We need the cross wall between the battery bay and the drive bay of a driverless stacker; 150 a year. Heights are from the floor, widths from the centreline.

- In front, two beams 40 mm thick meet it at ±282, from 35 to 190 high, and two sills 30 mm thick at ±365, from 35 to 140.
- Behind, a 20 mm floor plate meets it at 35 to 55.
- The body skirt's inner faces lie at ±394. The deck rests on top at 905.
- A tray 200 mm wide and 70 mm deep inside, centred at 100 high, brings cables and a hose through.
- An electrics panel of 16 kg hangs behind it on four M8 screws at ±335, at 340 and 680 high.

The drive wheel, 560 mm behind, and two small castors beside it push up with 11.3 kN in all, so up to 6.3 kN m crosses this wall. Dry indoor use.

The beams and sills arrive low down, while the skirt behind runs the full height, so the wall has to spread their moment upward. Over the beams' 155 mm height, 6.3 kN m is a couple of 41 kN, about 20 kN at each beam. That calls for one unbroken weldable plate: S355, 12 mm thick, 788 mm wide and 870 mm high, so that it meets both skirt faces and the deck.

It is laser-cut flat, with no bends. The only large opening is the cable way, 200 × 70 mm to match the tray, with 15 mm corner radii so that no sharp notch sits between the beams.

The panel's four holes are tapped M8 straight into the plate. Twelve millimetres gives a thread 1.5 diameters long, ample for 16 kg, and needs no nuts on the battery side, where nobody can reach once the battery is in. How far the plate bends at the beams' upper ends should be measured on the first chassis.

The model, in FreeCAD:

```python
"""Bulkhead."""

import FreeCAD as App
import Part
from FreeCAD import Vector

AFT = Vector(-1, 0, 0)
SIDES = (-1, 1)  # near, far; the far side is the near side's mirror image
HALF, CLEAR, BODY_TOP = 400, 35, 905
BULK_T = 12
SKIRT_T = 6
INSIDE = HALF - SKIRT_T
TUNNEL_W, TUNNEL_H, TUNNEL_Z = 200, 70, 100  # way for hose and cables under the battery
PLATE_HOLES = [(s * 335, z) for s in SIDES for z in (340, 680)]


def tunnel(x, length):
    box = Part.makeBox(length, TUNNEL_W, TUNNEL_H, Vector(x - length, -TUNNEL_W / 2, TUNNEL_Z - TUNNEL_H / 2))
    return box.makeFillet(15, [e for e in box.Edges if e.BoundBox.XLength > length / 2])


def make_bulkhead():
    part = Part.makeBox(BULK_T, 2 * INSIDE, BODY_TOP - CLEAR, Vector(-BULK_T, -INSIDE, CLEAR))
    holes = [Part.makeCylinder(8 / 2, BULK_T, Vector(0, y, z), AFT) for y, z in PLATE_HOLES]
    return part.cut([tunnel(0, BULK_T)] + holes)


result = make_bulkhead()
Part.show(result)
```
